The carton conveyor's front side is 2,804 mm long. Our brake folds 1,250 mm at most, so the side is welded from three lengths. This is the first, from 0 to 934 mm.

Lengths run from its free end, heights from its underside. The outer face is the datum across.

- Tail shaft: 25 mm, at 119 mm and 128 mm high; bearing with two M10 bolts 99 mm apart; 400 N along the conveyor
- Cross bars: M8, at 339 and 679 mm, 159 mm high
- Posts outside: M8 pairs at 249 and 559 mm, 38 and 118 mm high
- Joint to the next conveyor: two M8 at 21 mm, 111 and 141 mm high
- Frame pad below: M8 at 370 mm, with the next pad 1,498 mm further on; mat support: M6 at 629 mm; cover on top: M6 at 32 and 262 mm; all 18 mm in

The mat's edge runs 75 mm inside. The mat's return run is 43 mm up and must be screened. The top must stay below 190 mm, where a guard pane crosses over the side. The side carries 0.55 N/mm. Damp hall; 30 a year.

One folded channel does all these jobs: the web carries the bearing, bars and posts, and two inward flanges take the screws from above and below. It is 180 mm high, which screens the return run and leaves metal above the cross bars' screws.

The flanges are 30 mm wide. Screws 18 mm in clear the bend, and 45 mm remains to the mat's edge.

The sheet is 304 stainless, 2.66 mm thick, because the hall is damp and drink gets spilled. Over the roughly 1,500 mm between frame pads, 0.55 N/mm gives about 155 N m. On a section modulus of 27,000 mm³ that is 6 MPa, so the sheet's thickness serves the bolted joints more than the bending.

All holes are cut by laser in the flat, including a 36 mm hole that the shaft passes with room to spare. Two bends of 3 mm inside radius follow. The length is welded to its neighbour, then passivated.

Nothing could be bolted to a plain channel and the shaft could not pass, so the side has 15 holes at the places in the brief: the 36 mm one for the shaft, two of 11 mm for the bearing (level with the shaft, at 69.5 and 168.5 mm), nine of 9 mm for the M8 screws and three of 6.6 mm for the M6 screws.

CAD program (build123d, mm):

```python
"""Station front side A, with its holes.

X = 0 is the middle of its length, and the free end lies at X = -467; Y = 0 is the outer face, Z = 0 the underside.
"""

from collections import defaultdict, namedtuple
from build123d import *

UP, DOWN, REAR = Vector(0, 0, 1), Vector(0, 0, -1), Vector(0, 1, 0)
GAUGE_12 = 2.66
POST = 101.6
BAR = 25.4
BASE_Z = 195
BASE_TOP = BASE_Z + POST
TRAVERSE = 500
HEAD_Y = 1250
BOTTLE_Y, CARTON_Y, BOTTLE_LEVEL, CARTON_LEVEL = HEAD_Y - TRAVERSE, HEAD_Y + TRAVERSE, 1120, 535
BOTTLE_W = 800
CARTON_W = 670
SIDE_FLANGE = 30
SIDE_BEND = 3
FLANGE_SCREW = 18
SHAFT_HOLE = 36
CLEARANCE = {6: 6.6, 8: 9, 10: 11}  # ISO 273, medium
Conveyor = namedtuple("Conveyor", "y width low high seams bars shafts mat level")
CONVEYORS = {  # seams: where its folded sides begin and end; no fold is longer than the brake
    "Infeed": Conveyor(BOTTLE_Y, BOTTLE_W, 955, 1115, (-3140, -2000, -1181), (-2925, -2785, -2300, -1850, -1530), (-3050, -1274), 730, BOTTLE_LEVEL),
    "Table": Conveyor(BOTTLE_Y, BOTTLE_W, 955, 1115, (-1179, -330, 720), (-970, -480, 90, 470), (-1086, 600), 730, BOTTLE_LEVEL),
    "Station": Conveyor(CARTON_Y, CARTON_W, BASE_TOP + BAR, 502, (-1119, -185, 800, 1685), (-780, -440, -100, 290, 680, 1040, 1400), (-1000, 1575), 520, CARTON_LEVEL),
    "Entry": Conveyor(CARTON_Y, CARTON_W, 405, 533, (-3860, -2680, -1700, -1121), (), (), 0, CARTON_LEVEL),
    "Exit": Conveyor(CARTON_Y, CARTON_W, 405, 527, (1687, 2450, 3260), (), (), 0, CARTON_LEVEL),
}
Bore = namedtuple("Bore", "at along d depth pitch")
HOLES = defaultdict(list)


def tap_drill(hole):
    """Diameter and depth of the drilled hole under a thread."""
    return round(hole.d - hole.pitch + 0.01, 1), hole.depth + 2 * hole.pitch


def screw_holes(piece):
    """Cuts the piece's hole series into the part that is being built."""
    cutters = []
    for hole in HOLES[piece]:
        mouth = Plane(hole.at, z_dir=hole.along)
        cutters.append(Solid.make_cylinder(hole.d / 2, hole.depth, mouth))
        if hole.pitch:
            d, depth = tap_drill(hole)
            cutters.append(Solid.make_cylinder(d / 2, depth, mouth))
    if cutters:
        add(cutters, mode=Mode.SUBTRACT)


Fold = namedtuple("Fold", "corners thickness radius")  # corners (y, z) of one face; the metal lies to the left of their run


def folded_section(fold):
    """The section of a folded sheet, on Plane.YZ."""
    face = [Vector(*corner) for corner in fold.corners]
    runs = [(b - a).normalized() for a, b in zip(face, face[1:])]
    lefts = [UP.cross(run) for run in (runs[0], *runs, runs[-1])]
    back = [p + (a + b) * (fold.thickness / (1 + a.dot(b))) for p, a, b in zip(face, lefts, lefts[1:])]
    with BuildSketch(Plane.YZ) as section:
        Polygon(*face, *back[::-1], align=None)
        for k in range(1, len(runs)):
            inner, outer = (back[k], face[k]) if runs[k - 1].cross(runs[k]).Z > 0 else (face[k], back[k])
            fillet(section.vertices().sort_by_distance(inner)[0], fold.radius)
            fillet(section.vertices().sort_by_distance(outer)[0], fold.radius + fold.thickness)
    return section.sketch


def folded(piece, fold, length):
    """A folded sheet, centred along X, with its holes."""
    with BuildPart() as sheet:
        extrude(folded_section(fold), amount=length / 2, both=True)
        screw_holes(piece)
    return sheet.part


def side_fold(line):
    """A channel beside a mat, an angle beside rollers; the flanges point inward."""
    height = CONVEYORS[line].high - CONVEYORS[line].low
    corners = [(SIDE_FLANGE, height), (0, height), (0, 0), (SIDE_FLANGE, 0)]
    return Fold(corners if CONVEYORS[line].mat else corners[1:], GAUGE_12, SIDE_BEND)


def side_name(line, side, section):
    return f"{line} {'front' if side < 0 else 'rear'} side {'ABC'[section]}"


line = "Station"
side = -1
section = 0

seams = CONVEYORS[line].seams
free_end = (seams[section] - seams[section + 1]) / 2
top = CONVEYORS[line].high - CONVEYORS[line].low

web_holes = {  # diameter: places, from the free end and from the underside
    SHAFT_HOLE: [(119, 128)],
    CLEARANCE[10]: [(69.5, 128), (168.5, 128)],  # bearing
    CLEARANCE[8]: [
        (339, 159.3), (679, 159.3),  # cross bars
        (249, 38), (249, 118), (559, 38), (559, 118),  # posts
        (21, 111), (21, 141),  # joint to the next conveyor
    ],
}
flange_holes = [  # diameter, from the free end, height of the flange's outside, way in
    (CLEARANCE[8], 369.8, 0, UP),  # frame pad
    (CLEARANCE[6], 629, 0, UP),  # mat support
    (CLEARANCE[6], 32, top, DOWN),  # cover
    (CLEARANCE[6], 262, top, DOWN),
]
series = HOLES[side_name(line, side, section)]
for d, places in web_holes.items():
    series.extend(Bore(Vector(free_end + x, 0, z), REAR, d, GAUGE_12, None) for x, z in places)
for d, x, z, along in flange_holes:
    series.append(Bore(Vector(free_end + x, FLANGE_SCREW, z), along, d, GAUGE_12, None))

result = folded(side_name(line, side, section), side_fold(line), seams[section + 1] - seams[section])
```
